Inside a drone's body, four posts hold a removable hatch 37 mm above the floor plate. From below, an M3 × 8 screw comes through the 3 mm floor and is tightened to 1 N m; from above, an M3 stud reaches 7 mm into the post, stays there for good, and carries a light deck. The posts stand beside the electronics, so they should take little room, and 1,000 a year are needed.

The length is settled by the gap: 37 mm, faced square at both ends so that the hatch lies level. The rest is a matter of staying slim around two M3 threads.

I use 6 mm bright bar in aluminium 7075-T6, so the outside needs no turning. It leaves 1.5 mm of wall around the thread. A screw at 1 N m pulls with about 1 / (0.2 × 0.003) = 1,700 N; over the 21 mm² left around the thread that is 79 MPa, far below what this alloy bears.

Each end is tapped 8 mm deep. That takes the stud's 7 mm and the 5 mm of screw that comes through the floor, and leaves 21 mm of solid bar between. Both ends are the same, so the post cannot go in upside down. A 0.2 mm chamfer takes off the burr.

CAD program (CadQuery, mm):

```python
"""Body post."""

import cadquery as cq

M3 = 3
TAP_DEPTH = 8
LEAD_IN = 0.4
BODY_GAP = 37
BODY_POST_D = 6
diameter = BODY_POST_D
length = BODY_GAP

post = (
    cq.Workplane("XY")
    .circle(diameter / 2)
    .extrude(length)
    .edges("%CIRCLE")
    .chamfer(LEAD_IN / 2)
    .faces("<Z")
    .workplane()
    .hole(M3, TAP_DEPTH)
    .faces(">Z")
    .workplane()
    .hole(M3, TAP_DEPTH)
)

result = post
```
